Posts hold two decks of a small aircraft apart; the battery rides above some of them.

- Distance between the decks: 25 mm, the same at every post.
- An M3 screw enters each end along the axis, through a 3.2 mm hole. The deepest reach 8 mm in at the bottom and 6 mm at the top.
- A deck's edge comes within 5 mm of the axis; the post should not stand out past it.
- Two of the six also carry a soft sleeve over their full length, pushed on by hand, so the outside must be round and smooth.
- Load: about 200 N of compression in a hard landing, with peaks near 400 N.
- 12,000 a year; either end may go up.

One turned rod serves all six places. It is 6061-T6, 6 mm across and 25 long, so it stays 2 mm inside the nearest deck edge. Even at the chamfered ends there are 16 mm² of metal round the M3 thread: 400 N gives 25 MPa.

Both ends are the same, so the post can't be fitted upside down. Each has M3 thread for 9 mm, a millimetre more than the longest screw needs, in a hole drilled 11 mm deep. The two drill points stop 1.5 mm short of each other.

The 0.3 mm chamfer at each end leads the soft sleeve on and leaves no burr under the decks.

The model, in CadQuery:

```python
"""Short post."""

import math
import cadquery as cq

SHORT_POST = 25
POST_D, POST_THREAD, POST_DRILL, POST_EDGE = 6, 9, 11, 0.3


def drill_point(d):
    return d / 2 / math.tan(math.radians(59))


def tapped_end(thread, drill):
    """The room of a blind M3 hole that enters at z = 0 and goes up."""
    return (
        cq.Workplane("XZ")
        .polyline([(0, 0), (1.5, 0), (1.5, thread), (1.25, thread), (1.25, drill), (0, drill + drill_point(2.5))])
        .close()
        .revolve(360, (0, 0, 0), (0, 1, 0))
    )


length = SHORT_POST

rod = cq.Workplane("XY").circle(POST_D / 2).extrude(length).edges("%CIRCLE").chamfer(POST_EDGE)

hole = tapped_end(POST_THREAD, POST_DRILL)
rod = rod.cut(hole).cut(hole.rotate((0, 0, 0), (1, 0, 0), 180).translate((0, 0, length)))

result = rod
```
